We need the stiff skeleton of a scissor handle, 400,000 a year, two to each pair of kitchen scissors. It carries the fingers' force into a steel tang and is later covered in part by a soft skin, about 1.4 mm thick or more except where it runs out at its end.

Measured from the pivot centre, y toward the tip, x toward this handle, z = 0 on the blade's inner face:

- The tang fills z = 0 to 2. It reaches x = 19 at y = -42, then runs as a strip from x = 3.5 to 9, narrowing to 7.3, back to y = -100. It has 3.5 mm holes at (11, -33) and (13, -41.5).
- Its toothed edge, y = -31 to -51, stays bare.
- The twin handle mirrors this one about x = 0. The two must end the stroke there and leave 3 mm or more for skin.
- The skinned loop clears 50 x 20 mm.
- Stay within x = 47, y = -146 and 16 mm of thickness.
- 150 N at y = -82, sometimes from outside the loop; hot water and detergent.

Polypropylene stands hot water and detergent and can be injected round the finished blade, which leaves less of a gap for water than a fitted handle would. The melt fills the tang's two holes and keys the frame on. The frame is centred on z = 0, which brings both handles level on flat steel.

A full-thickness rim, 10 to 12 mm, runs along the finger bar and round the loop. Beside it the core drops to between 6 and 5 mm near the bar, leaving room for the skin. The core thickens by 0.05 mm for each millimetre outward, to 7.3 mm in the loop's outer side, where there is no steel. It sweeps into the end of the rim so that the loop's root has no notch.

The bar lies 2 mm from the centre line. A tapered bump reaches the line at y = -81, opposite the fingers, and leaves a 4 mm gap. Its 17 mm² flat takes 150 N at 9 MPa. A 3 mm hole through the neck gives the skin a key.

CAD program (CadQuery, mm):

```python
"""Handle frame."""

import cadquery as cq
from math import cos, radians, sin, tan

TIP_Y, END_Y = 88.8, -121.2
BLADE_T = 2
PIVOT_D = 7  # ground after hardening
BACK = [(-0.9, 88.2), (-3.2, 80), (-5.1, 72), (-6.6, 64), (-8.2, 52), (-9.5, 40), (-11.1, 20), (-12.1, -3)]
EDGE = [(4, 12.3), (3.2, 15.5), (3.7, 20), (4.5, 27), (4.5, 38), (4.5, 50), (3.9, 64), (2.6, 76), (0.8, 88)]
HEEL = [(9.8, 6.6), (6.3, 9.2)]
EDGE_STOCK = 0.2
JAW_CENTRE, JAW_R, TOOTH_H = (-12.5, -42.3), 17, 1.4  # nut and cap gripper
TEETH, TOOTH_STEP, TOOTH_R = 7, 10, 0.6
THROAT = [(-12.3, -10.2, 11), (-0.2, -17.6, 4), (0.5, -21.4, 2), (2.6, -23.4, 1.7), (0, -26.1, 1.3), (1.7, -28.3, 1.3), (-0.4, -31.7, 1.2)]
TANG_Y = -100
TANG = [(3.5, -56.5, 5), (3.7, TANG_Y, 1.6), (7.3, TANG_Y, 1.6), (9, -56, 8), (20, -42, 6), (12.3, -23, 10)]
SHOULDER = [(11.9, 2.8, 12)]
ANCHORS, ANCHOR_D = [(11, -33), (13, -41.5)], 3.5  # holes that key the frame to the tang
HORN_Y, BAR_X, PAD_W = -16.2, 2, 7
HANDLE_T = (10, 12)  # at the horn and at the end
OUTLINE = [
    (BAR_X, -66, 2.8), (BAR_X, -73, 2.8), (BAR_X, -90, 2.8), (BAR_X, -99, 2.8), (BAR_X, -108, 2.8), (3.6, -112.5, 2.8), (10.7, -118, 2.8),
    (22.5, END_Y, 2.8), (30.8, -118, 2.6), (35.9, -110, 2.6), (40.5, -98, 2.6), (42.9, -82, 2.6), (40.5, -66, 2.6), (35, -54, 2.6),
    (27.8, -44, 2.8), (20.9, -34, 2.8), (16.6, -26, 2.4), (15, -21, 1.5), (14.1, -17.2, 0.7), (13, HORN_Y, 0.6), (11.7, -17, 0.8),
    (8.2, -21.5, 1.3), (4.9, -27, 1.4), (3.9, -29.6, 1.8), (4.8, -32, 2.2), (6.8, -36, 2.7), (7.8, -42, 2.8), (6.8, -48, 2.8),
    (4.2, -53, 2.8), (2.4, -55.5, 2.6), (BAR_X, -59, 2.8)]
LOOP = [
    (35.7, -72, 2.6), (36.8, -82, 2.6), (35.2, -94, 2.6), (31.8, -104, 2.6), (28, -110, 2.8), (22, -112.3, 3), (15.8, -110, 3.2),
    (12.2, -103.5, 4), (13.2, -95, 5.5), (14.3, -82, PAD_W), (13.5, -69, 6), (12.6, -61, 4.5), (15.3, -54.5, 3.4), (21.5, -51.7, 3),
    (27, -54, 2.8), (32.4, -62, 2.6)]
ROUNDING = [(0, 0), (0.03, 0.27), (0.12, 0.52), (0.28, 0.73), (0.48, 0.87), (0.73, 0.96), (1, 1)]  # shares of the edge's width and of the half thickness
STOP_Y, STOP_L, STOP_T = -81.4, 10.2, 7  # at its root
STOP_X, STOP_R, STOP_TAPER = 3, 1, 25
SEAM_X = 6.6
SEAM = [
    (SEAM_X, -99), (SEAM_X, -88), (SEAM_X, -77), (SEAM_X, -66), (SEAM_X, -60), (7, -57.6), (8.1, -56), (11.1, -50), (12.6, -41), (11.9, -32),
    (13.4, -26), (16, -23.2), (21, -23), (35, -41), (35, -48), (32.5, -49.7), (31.1, -50.9), (31.7, -53), (34.7, -58), (38.3, -66),
    (40.5, -81), (39.1, -94), (35.1, -106), (30, -113.8), (22, -117), (15, -115.8), (8.9, -112), (6.9, -109.6), (SEAM_X, -106)]
SEAM_DRAFT = 0.5
LOOP_OVERRUN, SEAM_OVERRUN = 0.1, 2  # past the handle's faces
CORE_T, CORE_INSET = (7, 4.8), (0.55, 0.75)  # the frame under the grip
CORE_FLARE = 0.05  # it is this much thicker for each mm out from the bar, as the loop's outer side has no steel in it
BLEND = [(33.2, -51.6), (32.4, -50.4), (31.5, -50), (30.6, -49.3), (29.4, -48), (27.5, -45.9), (25.4, -44.4), (24.2, -45.6), (27.5, -49.3), (31.3, -52.8)]
BLEND_T, BLEND_W = 7.2, 0.7  # its thickness and the width of its rounded edge
KEY_AT, KEY_D = (22, -46), 3  # a hole that cores out the frame's neck and keys the grip
PIN_AT, PIN_D = (7.8, -87), 2  # where two pins of the mould hold the tang against the melt; the grip fills their holes


def between(pair, share):
    return pair[0] + (pair[1] - pair[0]) * share


def jaw():
    """Roots and tips of the gripper's teeth, evenly spaced on an arc."""
    corners = []
    for i in range(2 * TEETH):
        r, a = JAW_R + TOOTH_H * (i % 2 == 0), radians((TEETH - i) * TOOTH_STEP / 2)
        corners.append((JAW_CENTRE[0] + r * cos(a), JAW_CENTRE[1] + r * sin(a), TOOTH_R))
    return corners


def blank():
    """The stamped shape of both blades."""
    corners = THROAT + jaw() + TANG + SHOULDER
    edge = HEEL + [(x + EDGE_STOCK, y) for x, y in EDGE]
    points = [cq.Vector(*p) for p in [BACK[-1], *[c[:2] for c in corners], edge[0]]]
    shape = cq.Workplane("XY").spline(BACK)
    for before, corner, after, (_, _, r) in zip(points, points[1:], points[2:], corners):
        u, v = (before - corner).normalized(), (after - corner).normalized()
        half = u.getAngle(v) / 2
        start = corner + u * (r / tan(half))
        middle = corner + (u + v).normalized() * (r / sin(half) - r)
        end = corner + v * (r / tan(half))
        shape = shape.lineTo(start.x, start.y).threePointArc((middle.x, middle.y), (end.x, end.y))
    return (
        shape.lineTo(*edge[0])
        .spline(edge[1:], includeCurrent=True)
        .threePointArc((0, TIP_Y), BACK[0])
        .close()
        .pushPoints([(0, 0)]).circle(PIVOT_D / 2)
        .pushPoints(ANCHORS).circle(ANCHOR_D / 2)
        .extrude(BLADE_T)
    )


def rounded(rows, thickness, inset=(0, 1), flare=0):
    """A tapering slab with rounded edges. inset: where the rounding starts and ends, as shares of each row's width; flare: its taper along x."""
    points = [cq.Vector(x, y) for x, y, _ in rows]
    chords = [b - a for a, b in zip(points, points[1:] + points[:1])]
    inward = [
        cq.Vector(0, 0, 1).cross(chords[i - 1].normalized() + chords[i].normalized()).normalized() * row[2]
        for i, row in enumerate(rows)
    ]
    spacing = [0.0]
    for chord in chords:
        spacing.append(spacing[-1] + chord.Length)
    sections = []
    for across, up in [(a, -u) for a, u in ROUNDING[:0:-1]] + ROUNDING:
        plan = [p + n * between(inset, across) for p, n in zip(points, inward)]
        ring = [
            cq.Vector(p.x, p.y, up * (between(thickness, (p.y - HORN_Y) / (END_Y - HORN_Y)) + flare * (p.x - SEAM_X)) / 2)
            for p in plan
        ]
        sections.append(cq.Wire.assembleEdges([cq.Edge.makeSpline(ring, periodic=True, parameters=spacing)]))
    return cq.Workplane(obj=cq.Solid.makeLoft(sections))


def handle(thickness=HANDLE_T, inset=(0, 1), flare=0):
    """The form of the whole handle, or of a layer inside it."""
    return rounded(OUTLINE, thickness, inset, flare).cut(
        rounded(LOOP, [t + LOOP_OVERRUN for t in thickness], inset, flare)
    )


def soft_zone():
    """All that lies inside the seam and outside the frame's core."""
    holes = (
        cq.Workplane("XY")
        .pushPoints([KEY_AT]).circle(KEY_D / 2)
        .pushPoints([PIN_AT]).circle(PIN_D / 2)
        .extrude(min(HANDLE_T) / 2, both=True)
    )
    return (
        rounded([(x, y, SEAM_DRAFT) for x, y in SEAM], [t + SEAM_OVERRUN for t in HANDLE_T])
        .cut(handle(CORE_T, CORE_INSET, CORE_FLARE))
        .cut(rounded([(x, y, BLEND_W) for x, y in BLEND], (BLEND_T, BLEND_T)))
        .union(holes)
    )


def stop():
    """The bump that meets its twin on the centre line."""
    root = cq.Sketch().rect(STOP_T, STOP_L).vertices().fillet(3 * STOP_R)
    return (
        cq.Workplane("ZY", origin=(STOP_X, STOP_Y, 0))
        .placeSketch(root)
        .extrude(STOP_X, taper=STOP_TAPER)
        .faces("<X").edges().fillet(STOP_R)
    )


result = handle().cut(soft_zone()).union(stop()).cut(blank())
```
